This hood covers the left hip's upright drive on a running robot's pelvis, against splash and knocks. Sizes in mm, from the drive's axis and the top of the pelvis plate.

- Drive: radius 53, top at 52. From height 45 it slopes in, to radius 44.5 at height 51 and 40 at the top.
- Plate edges: 57 ahead and behind, 54 outboard. The outboard corners are rounded to radius 48.
- Pelvis walls with outer faces 57 ahead and behind; each has an M3 thread, 3.5 deep, at height 18 in line with the axis.
- Waist column: 60 inboard. A vest hem hangs at height 59.
- Two cables leave the drive inboard and two rearward, at heights 44 to 50 and within 13 of the centre line. The rear pair must be tied just outside.
- Another drive swings up under the front outer corner. Stay above a plane that starts 60 from the axis at height -1 and climbs outward at 18°.
- It lifts off upward with the drive in place, once the torso above it is off.
- 100 a year.

A thin, boxy cover with openings on two sides and tie points would need a mould with slides. At 100 a year I print it in PA12, with 2 mm walls.

The room inside is 114 mm long, to sit against both pelvis walls, and its roof is 1 mm above the drive. The outer corners have 20 mm radii, and the top edges 15 mm except inboard. Round bosses 4.5 mm high thicken the wall to 6.5 mm at the screws, so an M3 × 10 fills the 3.5 mm thread.

Inboard the wall is open below height 44, and a 32 mm gap above that passes the cables. At the rear a 30 mm slot runs up through the top edge, so the plugs can be reached from above; they come out before the hood lifts off. Below it, two fingers with heads stand out 9 mm and take one cable tie each.

At the front outer corner the lower edge rises at 20°, by about 5 mm, clear of the moving drive.

Splash from the feet can still get in under both outer corners. Inside, their radii are 18 mm and the plate's are 48 mm, which leaves gaps up to 13 mm wide. The hood's must become 48 mm too, with the screw bosses carried in to meet the rounder wall.

The model, in CadQuery:

```python
"""Left hood. The origin lies 45 ahead of the drive's axis (the yaw axis), 92 inboard of it and 94 below the top of the pelvis plate; x points rearward and z up."""

import cadquery as cq

HIP_Y = 92
YAW_X = 45  # yaw axis behind the pitch axis
CLEARANCE = {2: 2.4, 2.5: 2.9, 3: 3.4, 4: 4.5, 5: 5.5, 6: 6.6}
DRIVE_FACE = -2
LEG_BOARD_Z = -44.5
PELVIS_Z = 89
PELVIS_FLOOR = 5
PELVIS_HALF_X = 57
PELVIS_HALF_Y = HIP_Y + 54
HOOD_TOP, HOOD_WALL, HOOD_INNER_Y, HOOD_EDGE, HOOD_INNER_EDGE, EYE_Z, EYE_H = 149, 2, 36, 93, 138, 112, 4.5
HOOD_RELIEF, HOOD_RELIEF_SLOPE = 60, 20  # from this far off the yaw axis, the hood's edge rises into its front corner, over the pitch drive as the hip rolls out
YAW_FACE = PELVIS_Z + PELVIS_FLOOR + DRIVE_FACE
SADDLE_TOP, SADDLE_T, SADDLE_TIE = LEG_BOARD_Z - 1, 2.5, 7


def tie_fingers(x, y, z):
    """Two fingers along x, each with a head that keeps its tie on."""
    finger = [(0, 2), (SADDLE_TIE + 2, 2), (SADDLE_TIE + 2, 3.2), (SADDLE_TIE + 4, 3.2)]
    points = finger + [(along, -across) for along, across in finger[::-1]]
    fingers = cq.Workplane(origin=(x, y - SADDLE_TIE, z)).polyline(points).close().extrude(SADDLE_T)
    return fingers.union(fingers.translate((0, 2 * SADDLE_TIE, 0)))


def hood_block(grow, radius):
    """The rounded box of the left hood, or the room in it."""
    return (
        cq.Workplane(origin=(YAW_X, -PELVIS_HALF_Y - 0.3 - grow, HOOD_EDGE))
        .box(
            2 * (PELVIS_HALF_X + grow),
            PELVIS_HALF_Y + 0.3 + 2 * grow - HOOD_WALL - HOOD_INNER_Y,
            HOOD_TOP - HOOD_WALL + grow - HOOD_EDGE,
            centered=(True, False, False),
        )
        .edges("|Z and <Y")
        .fillet(18 + grow)
        .faces(">Z")
        .edges("not >Y")
        .fillet(radius)
    )


hood = hood_block(HOOD_WALL, 15).cut(hood_block(0, 15 - HOOD_WALL))

inner_side = cq.Workplane(origin=(YAW_X, 0, PELVIS_Z))
hood = hood.cut(
    inner_side.box(2 * PELVIS_HALF_X, 2 * (HOOD_INNER_Y + 3), HOOD_INNER_EDGE - PELVIS_Z, centered=(True, True, False))
)  # it lifts over the yaw drive
hood = hood.cut(
    inner_side.box(2 * 16, 2 * (HOOD_INNER_Y + 3), HOOD_TOP - HOOD_WALL - PELVIS_Z, centered=(True, True, False))
)

corner = (
    cq.Workplane(origin=(YAW_X, -HIP_Y, HOOD_EDGE))
    .transformed(rotate=(0, 0, 225))
    .transformed(offset=(HOOD_RELIEF, 0, 0), rotate=(0, -HOOD_RELIEF_SLOPE, 0))
)
hood = hood.cut(corner.center(15, 0).rect(30, 80).extrude(-10))

sill = YAW_FACE - SADDLE_TOP
hood = hood.cut(
    cq.Workplane(origin=(YAW_X + 38, -HIP_Y, sill))
    .box(32, 30, HOOD_TOP + 5 - sill, centered=(False, True, False))
    .edges("|X")
    .fillet(3)
)  # way to the roll drive
hood = hood.union(tie_fingers(YAW_X + PELVIS_HALF_X, -HIP_Y, sill - SADDLE_T))

for way in (-1, 1):
    seat = cq.Vector(YAW_X + way * (PELVIS_HALF_X + HOOD_WALL), -HIP_Y, EYE_Z)
    hood = hood.union(cq.Workplane(obj=cq.Solid.makeCone(18, 15, EYE_H, seat, cq.Vector(way, 0, 0))))
hood = hood.cut(
    cq.Workplane("YZ", origin=(YAW_X, -HIP_Y, EYE_Z))
    .circle(CLEARANCE[3] / 2)
    .extrude(PELVIS_HALF_X + HOOD_WALL + EYE_H + 1, both=True)
)

result = hood
```
